Small plastic bearings in a submerged pump have to align themselves with their shaft, so each needs a yielding mount that also holds it in place. The bearing has an 11 mm flange; behind it the body is 7.5 mm long and 8 mm across, tapering to 7.8 mm near its end. The seat is a slightly tapered bore, 11.2 mm at its mouth and about 10.9 mm at the bottom, at least 7.8 mm deep. The flange's back must stand 1.7 mm off the seat's mouth, which is the datum. Around the mouth there is room up to 15 mm across. The mount is pushed in by hand without glue and lives in seawater, with soaks in weak acid. Four per pump: 80,000 a year.

Grip and freedom to tilt both come from squeezed rubber. I choose EPDM, which stands seawater and weak acid, and press it in a mould.

The sleeve is 7.6 mm in bore and 11.4 mm outside, a free wall of 1.9 mm. Bearing and seat both narrow inward, so the gap between them stays near 1.6 mm, and the rubber is squeezed by about 16%. That holds both parts without glue and still lets the bearing tilt.

A lip 13.8 mm across and 1.7 mm thick rests on the mouth of the seat. It stops the pad at the right depth and sits under the bearing's flange, so end thrust passes through rubber to the seat.

The body goes 7.3 mm into the seat, clear of the bottom, and its last millimetre tapers so that it starts easily.

The part in CadQuery (millimetres):

```python
"""Bushing pad. Squeezed between a bushing and its seat: it grips both, and lets the bushing line up with the shaft."""

import cadquery as cq

BUSH_D = 8
PAD_R, PAD_L, PAD_LIP, PAD_SQUEEZE = 5.5, 7.3, 1.7, 0.2


def turned(outline):
    """A solid of revolution about Z from its (r, z) outline."""
    return cq.Workplane("XZ").polyline(outline).close().revolve(360, (0, 0, 0), (0, 1, 0))


bore, r = BUSH_D / 2 - PAD_SQUEEZE, PAD_R + PAD_SQUEEZE

result = turned([(bore, -PAD_LIP), (r + 1.2, -PAD_LIP), (r + 1.2, 0), (r, 0), (r, PAD_L - 1), (r - 0.6, PAD_L), (bore, PAD_L)])
```
